An optical sensor that watches a moving blade needs a mount on the inner face of a machine wall. The sensor has a 3 mm base with two 3.2 mm holes, 19 mm apart, for M3 screws 8 long, and an open slot that runs from 3 to 11 mm above its mounting face; the blade's edge passes 10.8 mm from the wall. Taking the middle of the sensor's holes as datum, two M3 screws come through slots in the wall 9.5 mm to either side and 11 mm along the blade's travel, reaching 4.8 mm out of the wall. The load is only the sensor and its lead, in room air, and 600 are needed a year.

Thickness is the real choice. The blade must enter the sensor's slot without touching its bottom, so the mount has to be thinner than 10.8 − 3 = 7.8 mm, yet the M3 screws need about 5 mm of thread. At 6 mm the blade runs 1.8 mm clear of the slot's bottom and reaches 6.2 mm into it. No screw from either side comes out at the far face.

All four holes are M3 threads right through, two for the sensor and two for the wall, so nobody has to hold a nut inside the machine. Through threads also let the piece be fitted either way up.

The outline is a 26 by 19 mm rectangle with R2 corners, leaving 2 mm or more outside each thread. I mill it from 6061-T6; sheet thin enough to fold easily would hold too little thread.

The part in CadQuery (millimetres):

```python
"""Fork bracket."""

import cadquery as cq

FORK_HOLES = 19
BRACKET_W, BRACKET_T, BRACKET_END, BRACKET_SCREW_AT = 26, 6, 4, 11

result = (
    cq.Workplane("XY", origin=(0, BRACKET_SCREW_AT / 2, 0))
    .box(BRACKET_W, BRACKET_SCREW_AT + 2 * BRACKET_END, BRACKET_T, centered=(True, True, False))
    .edges("|Z")
    .fillet(2)
    .faces(">Z")
    .workplane()
    .rarray(FORK_HOLES, BRACKET_SCREW_AT, 2, 2)
    .hole(3)  # M3 through
)
```
